- Links a robot's shoulder to its elbow, on one side of both, and carries the cables between them.
- Datum: shoulder axis in the robot's mid-plane; z to the elbow axis, y across, x back.
- Shoulder reducer output: face y = 200, pilot 245 mm, ten M16 on 200 mm. Its housing is 280 mm across up to y = 190; wider parts end at y = 158.
- Elbow output at z = 885: face y = 190, pilot 179 mm, twelve M12 on 145 mm. Housing 202 mm across up to y = 182; its 238 mm flange, with the bolt heads, ends at y = 156.
- Each output has an 8 mm locating pin on its bolt circle, at (x 0, z −100) and (x −72.5, z 885), and a grease way that needs a plugged outlet, at (x 55, z 0) and (x 40, z 885).
- Peak torques: 7,840 N m at the shoulder, 4,000 at the elbow.
- Stop blocks, reaching to y = 154 and 150: 80 kN at (x −60, z 185) on faces 36 mm apart; 50 kN at (x −38, z 742), 30 mm apart.
- Two conduits, 24 and 16 mm, enter and leave at the hubs and need a clamp halfway. A 5 mm earth lead comes in with them and ends at a screw in the shoulder's hub.
- Factory air. 400 a year.

A one-sided arm is bent and twisted at once, so it is a closed box that also hides the cables. Ductile iron is stiff and takes the stop blows. At 400 a year a cored sand casting suits the curved walls; a weldment would need many formed plates and would distort.

The hubs have radii of 174 and 121 mm, and the waist is about 236 mm wide. Even with the far wall left out, the shoulder's peak torque gives about 28 MPa there. A stop blow brings 80 kN × 0.195 m = 15.6 kN m, and so about 56 MPa, which ductile iron still bears with ease. That leaves room for a 90 × 230 mm window to reach the middle clamp.

The outputs seat in 4 mm deep pilots on solid webs, with 22 and 20 mm of iron under the bolt heads. Recesses on the far side take the heads and let the conduits in.

Each stop lug is 34 mm deep and stands on solid iron. The shoulder's sees 80 kN × 19 mm / (34 × 36² / 6) ≈ 207 MPa.

The arm is cast lying flat round one long core and machined from both sides. Only a lifting thread is tapped from its elbow end.

CAD program (CadQuery, mm):

```python
"""Lower arm."""

from math import cos, radians, sin, sqrt, tan
import cadquery as cq

ARM_LENGTH = 885
STOCK, DRAFT = 3, 1.2  # machining stock and draft of the castings
LEAD = 0.5
PITCH = {5: 0.8, 6: 1, 10: 1.5, 12: 1.75}
TAP_DRILL = {5: 4.2, 6: 5, 10: 8.5, 12: 10.2}
CLEAR = {12: 13.5, 16: 17.5}
SINK = {12: 20, 16: 28}
DRILL_POINT = 140
DOWELS = {6: 16, 8: 20}  # ISO 2338: diameter and length
ZERO_PIN, ZERO_DEPTH = 6, 10  # each axis is at zero when a gauge pin, or a pair of them in a bar, enters a reamed hole in both of its links
PLUG_THREAD = 15.5


class Reducer:
    def __init__(self, d, pilot, back, output, out_circle, out_count, out_screw, pin, pin_angle):
        self.d, self.pilot, self.back, self.output = d, pilot, back, output
        self.out_circle, self.out_count, self.out_screw = out_circle, out_count, out_screw
        self.pin, self.pin_angle = pin, pin_angle


J2_REDUCER = Reducer(325, 280, 80, 245, 200, 10, 16, 8, 90)
J3_REDUCER = Reducer(238, 202, 72, 179, 145, 12, 12, 8, 180)
GREASE_WAYS = {J2_REDUCER: 55, J3_REDUCER: 40}
CHEEK_FAR = 120
CLAMP = (76, 22, 36)
CLAMP_SCREW = 31
ARM_NEAR, ARM_PARTING, ARM_FAR, ARM_HUB_FAR, ARM_WALL = 160, 200, 260, 284, 9
ARM_FOOT_R, ARM_HEAD_R, ARM_FRONT_R, ARM_BACK_R, ARM_EDGE = 174, 121, 1100, 2900, 20
ARM_RECESSES = [(56, 322, 66, 36), (45, 667, 57, 28)]  # x, z, radius, depth
J2_FACE, J3_FACE, J2_WEB, J3_WEB = CHEEK_FAR + J2_REDUCER.back, 190, 22, 20
ARM_WINDOW = (90, 230)
ARM_WINDOW_AT = (58, 495)
LUG_NEAR, LUG_DEPTH, J2_LUG, J3_LUG = 128, 34, (-18, 195, 36), (-165, 148, 30)  # stop lugs: angle, radius, width
ARM_HOLES, ARM_NOTCHES, ARM_PAD = ((20, 53, 86), (406, 582)), [(14, 205), (0, 742)], (127, 160, -55, 77)  # the pad's two radii, and its ends
WAYS = {"+Y": (0, 1, 0), "-Y": (0, -1, 0), "+Z": (0, 0, 1)}


def facing(way, x=0, y=0, z=0):
    """A plane through a point, looking one way."""
    return cq.Plane((x, y, z), (1, 0, 0), WAYS[way])


def across(y=0):
    """The side view at y: sketches are in (x, z), and up is toward -y."""
    return facing("-Y", y=y)


def polar(radius, angle):
    return radius * cos(radians(angle)), radius * sin(radians(angle))


def leaning(radius, angle):
    """(x, z) of a point that leans back from upright by an angle."""
    return polar(radius, 90 - angle)


def circle_of(d, count, start=None):
    """A bolt circle, which straddles the x axis unless it has a start."""
    return [polar(d / 2, (180 / count if start is None else start) + 360 * k / count) for k in range(count)]


def corners(x, y):
    return [(x, y), (-x, y), (-x, -y), (x, -y)]


def mirrored(spots):
    """The same places, seen from the other side."""
    return [(u, -v) for u, v in spots]


def panel(width, height, radius, at=(0, 0), turn=0):
    return cq.Sketch().push([at]).rect(width, height, turn).reset().vertices().fillet(radius).reset()


def disc(radius, at=(0, 0)):
    return cq.Sketch().push([at]).circle(radius).reset()


def turned(profile):
    """Revolves a profile of (radius, height) about the z axis."""
    return cq.Workplane("XZ").polyline(profile).close().revolve(360, (0, 0), (0, 1)).val()


def drafted(sketch, plane, up, down=0, round_up=0, round_down=0, draft=DRAFT):
    """A cast block: a sketch on its parting plane, drawn both ways with draft, its outer edges rounded."""
    def half(height, radius):
        block = cq.Workplane("XY").placeSketch(sketch).extrude(height, taper=draft)
        return block.faces(">Z").edges().fillet(radius) if radius else block

    block = cq.Workplane("XY")
    if up:
        block = block.union(half(up, round_up))
    if down:
        block = block.union(half(down, round_down).mirror("XY"))
    return cq.Workplane(obj=block.val().moved(plane.location))


def seat(plane, d, height, fit=False):
    """A round face, recess or bore"""
    r = d / 2
    side = [(r, height - LEAD), (r + LEAD, height)] if fit else [(r, height)]
    return turned([(0, 0), (r, 0), *side, (0, height)]).moved(plane.location)


def holes(plane, spots, d, depth, mouth=0, mouth_depth=0):
    """Drilled holes, which may be wider at the mouth for a thread or a spot face"""
    r = d / 2
    side = [(r, -mouth_depth), (mouth / 2, -mouth_depth), (mouth / 2, 0)] if mouth else [(r, 0)]
    drill = turned([(0, -depth - r / tan(radians(DRILL_POINT / 2))), (r, -depth), *side, (0, 0)])
    return cq.Compound.makeCompound([drill.moved(plane.location * cq.Location((u, v, 0))) for u, v in spots])


def tapped(plane, spots, size, depth, drilled=None):
    return holes(plane, spots, TAP_DRILL[size], drilled or depth + 3 * PITCH[size], size, depth)


def tapped_through(plane, spots, size, wall):
    return tapped(plane, spots, size, wall + 2.5 * PITCH[size], wall + 5 * PITCH[size])


def clearance(plane, spots, size, depth, sunk):
    return holes(plane, spots, CLEAR[size], depth + 1, SINK[size], sunk)


def dowel_holes(plane, spots, d):
    return holes(plane, spots, d, DOWELS[d] / 2 + 2)


def zero_hole(plane, depth=ZERO_DEPTH):
    return holes(plane, [(0, 0)], ZERO_PIN, depth)


def eye_thread(plane, size):
    """For an eye bolt to DIN 580, which is taken out again"""
    return tapped(plane, [(0, 0)], size, 2 * size - 2)


def grease_port(plane, spots, wall):
    return tapped(plane, spots, 10, PLUG_THREAD, max(wall + 3, 18))


def output_spots(r):
    return circle_of(r.out_circle, r.out_count, 0 if r is J2_REDUCER else None)


def carrier_pin(r):
    return [polar(r.out_circle / 2, r.pin_angle)]


def arm_outline(inset=0):
    """Two hubs, joined by a hollow arc in front and a full one behind."""
    def flank(radius, side):
        a, b = radius + side * ARM_FOOT_R, radius + side * ARM_HEAD_R
        z = (a * a - b * b + ARM_LENGTH ** 2) / (2 * ARM_LENGTH)
        centre, reach = cq.Vector(-sqrt(a * a - z * z), z), radius + side * inset
        return [centre + (cq.Vector(0, along) - centre).normalized() * reach for along in (0, z, ARM_LENGTH)]

    front, back = flank(ARM_FRONT_R, 1), flank(ARM_BACK_R, -1)
    return (
        cq.Sketch()
        .arc(back[0], back[1], back[2])
        .arc(back[2], cq.Vector(0, ARM_LENGTH + ARM_HEAD_R - inset), front[2])
        .arc(front[2], front[1], front[0])
        .arc(front[0], cq.Vector(0, inset - ARM_FOOT_R), back[0])
        .assemble()
    )


class Hub:
    def __init__(self, z, reducer, face, web, recess, far, lug):
        self.z, self.reducer, self.face, self.web = z, reducer, face, web
        self.recess, self.far, self.lug = recess, far, lug  # the far recess holds the bolt heads and takes in the harness


ARM_HUBS = [Hub(0, J2_REDUCER, J2_FACE, J2_WEB, 140, ARM_HUB_FAR, J2_LUG), Hub(ARM_LENGTH, J3_REDUCER, J3_FACE, J3_WEB, 94, ARM_FAR, J3_LUG)]
HARNESS_Y, HARNESS_SLOT, CLAMP_PAD_Y, ARM_EARTH = 236, (70, 30), 187, (64, -30)


def lug_spot(hub):
    x, z = leaning(hub.lug[1], hub.lug[0])
    return x, hub.z + z


def arm_body():
    inner, outer, left, right = ARM_PAD
    pad = (  # the curved pad under the elbow's hub
        cq.Sketch()
        .push([(0, ARM_LENGTH)])
        .circle(outer)
        .circle(inner, mode="s")
        .reset()
        .push([((left + right) / 2, ARM_LENGTH - outer / 2 - 5)])
        .rect(right - left, outer + 10, mode="i")
        .reset()
        .vertices()
        .fillet(6)
        .reset()
    )
    body = (
        drafted(arm_outline(), across(ARM_PARTING), ARM_PARTING - ARM_NEAR - 6, ARM_FAR - ARM_PARTING, 6, ARM_EDGE)
        .union(drafted(arm_outline(9), across(ARM_NEAR + 8), 8, 0, 3, draft=15))  # raised panel of the near face
        .union(drafted(disc(ARM_FOOT_R - 4), across(ARM_PARTING), 0, ARM_HUB_FAR - ARM_PARTING, 0, 12))
        .union(drafted(panel(ARM_WINDOW[0] + 44, ARM_WINDOW[1] + 44, 50, ARM_WINDOW_AT), across(ARM_FAR - 2), 0, 4 + STOCK, draft=10))  # pad of the harness window
        .union(drafted(pad, across(ARM_NEAR + 1), 6, draft=15))
    )
    for hub in ARM_HUBS:
        body = body.union(drafted(panel(hub.lug[2], LUG_DEPTH, 5, lug_spot(hub), -hub.lug[0]), across(ARM_NEAR + 7), ARM_NEAR + 7 - LUG_NEAR, 0, 3))
    for spot in ARM_NOTCHES:
        body = body.cut(drafted(panel(7, 24, 3, spot), across(ARM_NEAR), 6, 2, draft=8))
    for x, z, radius, depth in ARM_RECESSES:
        body = body.cut(drafted(disc(radius, (x, z)), across(ARM_NEAR), 0, depth, 0, 8, draft=5))
    for hub in ARM_HUBS:
        body = body.cut(drafted(disc(hub.reducer.pilot / 2 + 6, (0, hub.z)), across(ARM_NEAR), 0, hub.face - ARM_NEAR - 4, 0, 3, draft=2))
        body = body.cut(drafted(disc(hub.recess, (0, hub.z)), across(hub.far), hub.far - hub.face - hub.web - 2, 0, 5, draft=2))
    return body


def arm_room():
    """The box section between the hubs, its window, and the harness ways from both recesses"""
    inside = arm_outline(ARM_WALL + 1)
    for hub in ARM_HUBS:
        inside = inside.reset().push([(0, hub.z)]).circle(hub.reducer.pilot / 2 + 26, mode="s")
    inside = inside.reset().vertices().fillet(19).reset()
    room = drafted(inside, across(ARM_PARTING), ARM_PARTING - ARM_NEAR - ARM_WALL, ARM_FAR - ARM_PARTING - ARM_WALL, 8, 12)
    for x, z, radius, depth in ARM_RECESSES:
        room = room.cut(drafted(disc(radius + ARM_WALL, (x, z)), across(ARM_NEAR), 0, depth + ARM_WALL, 0, 14, draft=5))
    for hub in ARM_HUBS:  # each stop lug stands on solid iron that joins the hub
        room = room.cut(drafted(disc(hub.lug[2] + 8, lug_spot(hub)), across(ARM_NEAR), 0, 36, 0, 10, draft=5))
    room = room.cut(drafted(panel(CLAMP[0] + 4, CLAMP[1] + 2, 8, ARM_WINDOW_AT), across(ARM_NEAR), 0, CLAMP_PAD_Y - ARM_NEAR, draft=3))  # pad of the middle clamp
    room = room.union(cq.Workplane(across(ARM_FAR + 10)).placeSketch(panel(*ARM_WINDOW, 30, ARM_WINDOW_AT)).extrude(30))
    for low, high in ((110, 200), (ARM_LENGTH - 160, ARM_LENGTH - 70)):
        room = room.union(cq.Workplane("XY", origin=(0, 0, low)).placeSketch(panel(*HARNESS_SLOT, 12, (0, HARNESS_Y))).extrude(high - low))
    return room


WINDOW_PAD = facing("+Y", ARM_WINDOW_AT[0], ARM_FAR + 2, ARM_WINDOW_AT[1])
HUB_WEBS = [facing("+Y", 0, hub.face + hub.web + 2, hub.z) for hub in ARM_HUBS]
ARM_COVER_THREADS = tapped(WINDOW_PAD, corners(ARM_WINDOW[0] / 2 + 10, ARM_WINDOW[1] / 2 - 45) + [(0, s * (ARM_WINDOW[1] / 2 + 10)) for s in (1, -1)], 5, 13, 16)
ARM_BOLT_HOLES = [clearance(web, output_spots(hub.reducer), hub.reducer.out_screw, hub.web + 2, 2) for hub, web in zip(ARM_HUBS, HUB_WEBS)]
ARM_CLAMP_THREADS = [tapped(facing("+Y", *at), [(-CLAMP_SCREW, 0), (CLAMP_SCREW, 0)], 6, 12)
                     for at in ((4, J2_FACE + J2_WEB + 2, 45), (ARM_WINDOW_AT[0], CLAMP_PAD_Y, ARM_WINDOW_AT[1]), (0, J3_FACE + J3_WEB + 2, ARM_LENGTH - 25))]
ARM_EARTH_THREAD = tapped(HUB_WEBS[0], [ARM_EARTH], 5, 10)
ARM_PORTS = [grease_port(web, [(GREASE_WAYS[hub.reducer], 0)], hub.web + 2) for hub, web in zip(ARM_HUBS, HUB_WEBS)]
ARM_CUTS = [
    *[seat(facing("-Y", 0, hub.face, hub.z), hub.reducer.output, 4, True) for hub in ARM_HUBS],  # carrier pilots
    cq.Workplane(WINDOW_PAD).box(ARM_WINDOW[0] + 50, ARM_WINDOW[1] + 50, STOCK + 1, centered=(True, True, False)),
    seat(across(ARM_NEAR + 2), J2_REDUCER.d + 3, 3),  # room for the J2 case bolts
    ARM_COVER_THREADS, *ARM_BOLT_HOLES, *ARM_CLAMP_THREADS, *ARM_PORTS, ARM_EARTH_THREAD,
    tapped_through(across(ARM_NEAR), [(x, z) for x in ARM_HOLES[0] for z in ARM_HOLES[1]], 6, ARM_WALL),  # threads for the user's hose clips
    *[dowel_holes(facing("-Y", 0, hub.face, hub.z), mirrored(carrier_pin(hub.reducer)), hub.reducer.pin) for hub in ARM_HUBS],
    *[zero_hole(facing("-Y", lug_spot(hub)[0], LUG_NEAR, lug_spot(hub)[1])) for hub in ARM_HUBS],
    eye_thread(facing("+Z", 0, ARM_PARTING, ARM_LENGTH + ARM_HEAD_R), 12),
]

arm = arm_body().cut(arm_room())
for cut in ARM_CUTS:
    arm = arm.cut(cut)

result = arm
```
